This shaft carries the lift-off rotor of a vacuum centrifuge at 1,725 rpm, in water and ethanol vapour. It is driven from below by a magnet disc.

Heights are from the lower bearing's underside. Two 6001 bearings, 12 × 28 × 8 mm, sit at 0 to 8 and 31 to 39 mm, with a loose sleeve between their inner rings. They are fitted from below. The housing's top has a 16.5 mm hole, from 40 to 43 mm.

The disc has an 8 mm bore, lies between -22.5 and 0 and presses on the lower inner ring. Its M4 set screw is at -8.5 mm. A fixed plate lies at -24 mm.

The rotor's hub has a 16.1 mm bore from 45 to 95 mm. It rests on a 3 × 24 mm cross pin, whose top must be at 54 mm. Users drop the hub on by hand.

Badly loaded, the rotor pulls sideways with 82 N, about 35 mm above the upper bearing's centre. Build rate: 800 a year.

The bearings and the disc go on from below, so the shaft steps down that way: 16 mm for the hub, 12 mm for the bearings, 8 mm for the disc. The 16 mm shoulder rests on the upper inner ring.

With 82 N at 35 mm, the upper bearing sees 82 × 66 / 31 = 175 N. Bending there is 32 × 82 × 35 / (π × 12³) = 17 MPa, which is low for steel.

The seats are ground to 12.005 mm, a light press fit, so the turning rings do not creep. Between them the shaft is 0.3 mm thinner, which leaves two short lands to grind. The 12 mm part ends 0.5 mm inside the lower bearing, so the disc presses on the ring and not on the shaft.

A flat at -8.5 mm takes the set screw. It faces the same way as the pin's hole, so both are milled in one set-up. The top stands 4 mm above the hub, with a 1.5 mm chamfer to guide it on.

Stainless steel 303 resists the vapour and turns well.

CAD program (build123d, mm):

```python
"""Spindle, upright. The lower bearing's underside is at z = 136."""

from build123d import *

UP = (0, 0, 1)
RIGHT = (1, 0, 0)
CUT = Mode.SUBTRACT
WELL_Z = 112
BEARING = (12, 28, 8)
BEARING_Z = (136, 167)
SPINDLE_D, SPINDLE_TOP, SEAT_D = 16, 235, BEARING[0] + 0.005  # the seats are ground to k5
STUB_D = 8
STUB_FLAT = 3.2
FLAT_W = 6
PIN_D = 3
SET_Z = 14
AIR_GAP = 1.5
DISC_Z = WELL_Z + AIR_GAP
SHOULDER_Z = BEARING_Z[1] + BEARING[2]
ROTOR_Z = 200
ROTOR_T = 2
HUB_FLANGE = (56, 17)
HUB_SLOT = (PIN_D + 0.2, 9)
HUB_Z = ROTOR_Z - ROTOR_T - HUB_FLANGE[1]
PIN_Z = HUB_Z + HUB_SLOT[1] - PIN_D / 2


def spot(x, y, z, way=UP):
    """A place whose z axis points that way."""
    return Plane((x, y, z), z_dir=way).location


def pierce(places, d, reach=5):
    """Holes centred on these places, along their z axes."""
    with Locations(*places):
        Cylinder(d / 2, 2 * reach, mode=CUT)


def turned(outline):
    """An outline of (r, z), turned about z."""
    with BuildPart() as solid:
        with BuildSketch(Plane.XZ):
            Polygon(*outline, align=None)
        revolve(axis=Axis.Z)
    return solid.part


SPACER_Z = BEARING_Z[0] + BEARING[2]
SPINDLE_END, STUB_Z = DISC_Z + 1.5, BEARING_Z[0] + 0.5
SPINDLE_RELIEF = [(SEAT_D / 2, SPACER_Z + 2), (SEAT_D / 2 - 0.15, SPACER_Z + 3), (SEAT_D / 2 - 0.15, BEARING_Z[1] - 3), (SEAT_D / 2, BEARING_Z[1] - 2)]
SPINDLE_LOWER = [(STUB_D / 2 - 0.5, SPINDLE_END), (STUB_D / 2 - 0.01, SPINDLE_END + 0.5), (STUB_D / 2 - 0.01, STUB_Z), (SEAT_D / 2 - 0.5, STUB_Z),
                 (SEAT_D / 2, STUB_Z + 0.8), *SPINDLE_RELIEF, (SEAT_D / 2, SHOULDER_Z), (SPINDLE_D / 2, SHOULDER_Z)]
SPINDLE_TIP = [(SPINDLE_D / 2, SPINDLE_TOP - 1.5), (SPINDLE_D / 2 - 1.5, SPINDLE_TOP)]

with BuildPart() as spindle:
    add(turned([(0, SPINDLE_END), *SPINDLE_LOWER, *SPINDLE_TIP, (0, SPINDLE_TOP)]))
    with Locations((STUB_FLAT + 2, 0, DISC_Z + SET_Z)):  # flat for the set screw
        Box(4, STUB_D, FLAT_W, mode=CUT)
    pierce([spot(0, 0, PIN_Z, RIGHT)], PIN_D, SPINDLE_D)

result = spindle.part
```
